- Passes the squeeze of a hand knob through one ear of a camera tilt head to a stack of brake plates, without loading the ear.
- Datum: the face that presses on the stack. The stack is 42 mm across and pushes back between 17 and 20.4 mm radius.
- The ear lies from 5.2 to 10.2 mm, with a 20 mm bore in which the part slides.
- Inside runs a 9.95 mm shaft journal, which ends at 9.2 mm and narrows to 8 mm.
- At 14.45 mm a thick bearing washer, 21 mm across with an 8 mm bore, must land when the brake locks. Before that, a wave spring for a 16 mm bore pushes it away; the spring gives 90 N at 3.7 mm height.
- The part also supports the shaft in the ear.
- Force when locked: up to 6.1 kN.
- 1,500 a year, outdoors.

The force arrives on a small circle and leaves on a large one, so the rim bends like a dished plate. Taken as radial strips, the root beside the sleeve, 4.2 mm thick, sees about 290 MPa. That leaves nothing in hand with 6061, so the ring is 7075-T6, with a yield near 500.

The rim is 42 mm across and 3.2 mm thick. Its back rises 1 mm in a cone toward the sleeve, where bending is greatest. It clears the ear by 2 mm outside and 1 mm at the sleeve.

The sleeve is 19.95 mm for the 20 mm bore, with a 10 mm hole for the shaft. A seat 16 mm wide and 3.7 mm deep in its end swallows the spring at 90 N. From there the washer rests on the sleeve's end: 6,100 N on 87 mm² is 70 MPa. Sleeve, bore and seat are turned in one chucking to keep them in line, and the pressing face in a second. The ring is anodised.

The part in CadQuery (millimetres):

```python
"""Pressure ring."""

import cadquery as cq

EDGE = 0.4
DISC_R = 21
GAP = 36
PLATE_T = 0.7
PAIRS = 3
HUB_W = 21
RING_T = 3.2
RING_RISE = 1
BORE_D = 10
PLAY = 0.05
SLEEVE_D = 20
WAVE_SEAT_D = 16
WAVE_L = 3.7
SHAFT_RACE_T = 2.75
CAGE_T = 2
KNOB_RACE_T = 1
CORE_X = 33
STACK_T = (2 * PAIRS + 1) * PLATE_T
HUB_X = -GAP / 2 + STACK_T + HUB_W / 2
RING_X = HUB_X + HUB_W / 2 + STACK_T
SLEEVE_END = CORE_X - KNOB_RACE_T - CAGE_T - SHAFT_RACE_T

sleeve_r = (SLEEVE_D - PLAY) / 2
length = SLEEVE_END - RING_X

result = (
    cq.Workplane("XZ")
    .moveTo(0, 0)
    .lineTo(DISC_R - EDGE, 0)
    .lineTo(DISC_R, EDGE)
    .lineTo(DISC_R, RING_T - EDGE)
    .lineTo(DISC_R - EDGE, RING_T)
    # coned back and sleeve
    .lineTo(sleeve_r, RING_T + RING_RISE)
    .lineTo(sleeve_r, length - EDGE)
    .lineTo(sleeve_r - EDGE, length)
    .lineTo(0, length)
    .close()
    .revolve(360, (0, 0, 0), (0, 1, 0))
    .faces(">Z")
    .workplane(origin=(0, 0, length))
    .cboreHole(BORE_D, WAVE_SEAT_D, WAVE_L)
)
```
